A tracked slope mower of 132 kg carries three wheels on each flank. This part holds them to the body's flat side plate. Datum: the plate's outer face, midway between the end wheels, at ground level.

- End wheels: 170 mm diameter, axles 320 mm fore and aft, 121 high. Each axle must slide 35 mm inward and 16 outward.
- Middle wheel: 136 mm diameter, axle at 0, 104 high.
- All rims are 24 wide, centred 87 mm from the plate.
- Dead axles are clamped endways by M10 bolts between faces 124 mm apart, the first 4 mm from the plate.
- The plate's lower edge is 138 high, just above the washers of the inner bolts, and ends 216 mm forward. Gussets welded on top of this part, 194 mm forward and 72 and 288 aft, carry the wheels' twist into the plate. Their feet reach 78 mm from the plate at the front one and 54 at the others.
- The track's guide horns, 54 to 120 mm from the plate, stand 28 mm inward from the wheels' treads. Stay between heights of 66 and 176 mm.
- Loads: 1,300 N upward on any one wheel; 2,900 N lengthwise on an end wheel.
- Mud, water and stones.
- 1,200 a year.

Three axles need two parallel walls, and mud needs a way out. A channel open below gives both from one laser-cut blank with two bends. I take 4 mm S355, 132 mm wide and 76 high, welded to the plate.

The end axles get slots 11 mm wide with 51 mm of travel; the middle one gets a plain 11 mm hole.

The wheels stand higher than the web, so it has 36 mm slots that leave 6 mm beside each rim. Outside the end slots 27 mm of web remains. With the outer wall it forms an angle that carries 870 N over 144 mm with the wheel fully out, about 24 MPa.

The web stops 39 mm short of the walls' rounded tips. If it ran to the tips, the horns would strike it when an end wheel is slid inward.

The part in OpenSCAD (millimetres):

```openscad
// Track beam. A channel, open below; x = 0 lies on the side plate.

$fn = 96;
eps = 0.01;

SIDES = [1, -1];  // the beam's two ends
T_BEAM = 4;
CLEAR_10 = 11;  // ISO 273 clearance hole
BODY_X = 305;
TRACK_X = 392;
LUG_H = 18;
CARCASS = 18;
PATH_Z = LUG_H + CARCASS;
BEAM_W = 132;
BEAM_TOP = 160;
BEAM_LOW = 84;
BEAM_END = 358;
WEB_END = 319;
IDLER_R = 85;
ROLLER_R = 68;
AXLE_SPAN = 320;
SLACKEN = 35;
TIGHTEN = 16;
IDLER_Z = PATH_Z + IDLER_R;
ROLLER_Z = PATH_Z + ROLLER_R;
WHEEL_SLOT_W = 36;
IDLER_SLOT_FROM = 192;
ROLLER_SLOT_L = 146;

nose = BEAM_TOP - 2 * T_BEAM - 1 - BEAM_LOW;

// A slot along x, centred; l is its overall length.
module slot(l, w) {
    hull()
        for (s = SIDES)
            translate([s * (l - w) / 2, 0])
                circle(d = w);
}

// A rectangle from the origin, with its two upper corners rounded.
module arch(w, h, r) {
    hull() {
        square([w, h - r]);
        for (x = [r, w - r])
            translate([x, h - r])
                circle(r);
    }
}

// The section of the bent sheet. Inside radii are T_BEAM.
module section() {
    h = BEAM_TOP - BEAM_LOW;
    translate([0, BEAM_LOW])
        difference() {
            arch(BEAM_W, h, 2 * T_BEAM);
            translate([T_BEAM, -eps])
                arch(BEAM_W - 2 * T_BEAM, h - T_BEAM + eps, T_BEAM);
        }
}

// The beam seen from the side, with the axle holes.
module side() {
    difference() {
        union() {
            translate([0, BEAM_LOW + nose / 2])
                slot(2 * BEAM_END, nose);
            translate([0, BEAM_TOP])
                square([2 * WEB_END, nose], center = true);
        }
        for (s = SIDES)
            translate([s * (AXLE_SPAN + (TIGHTEN - SLACKEN) / 2), IDLER_Z])
                slot(TIGHTEN + SLACKEN + CLEAR_10, CLEAR_10);
        translate([0, ROLLER_Z])
            circle(d = CLEAR_10);
    }
}

// The openings in the web for the wheels.
module wheel_slots() {
    translate([TRACK_X - BODY_X, 0])
        rotate(90) {
            slot(ROLLER_SLOT_L, WHEEL_SLOT_W);
            for (s = SIDES)
                translate([s * BEAM_END, 0])
                    slot(2 * (BEAM_END - IDLER_SLOT_FROM), WHEEL_SLOT_W);
        }
}

module beam() {
    difference() {
        intersection() {
            rotate([90, 0, 0])
                linear_extrude(2 * (BEAM_END + eps), center = true)
                    section();
            translate([-eps, 0, 0])
                rotate([90, 0, 90])
                    linear_extrude(BEAM_W + 2 * eps)
                        side();
        }
        translate([0, 0, BEAM_TOP - T_BEAM - eps])
            linear_extrude(T_BEAM + 2 * eps)
                wheel_slots();
    }
}

beam();
```
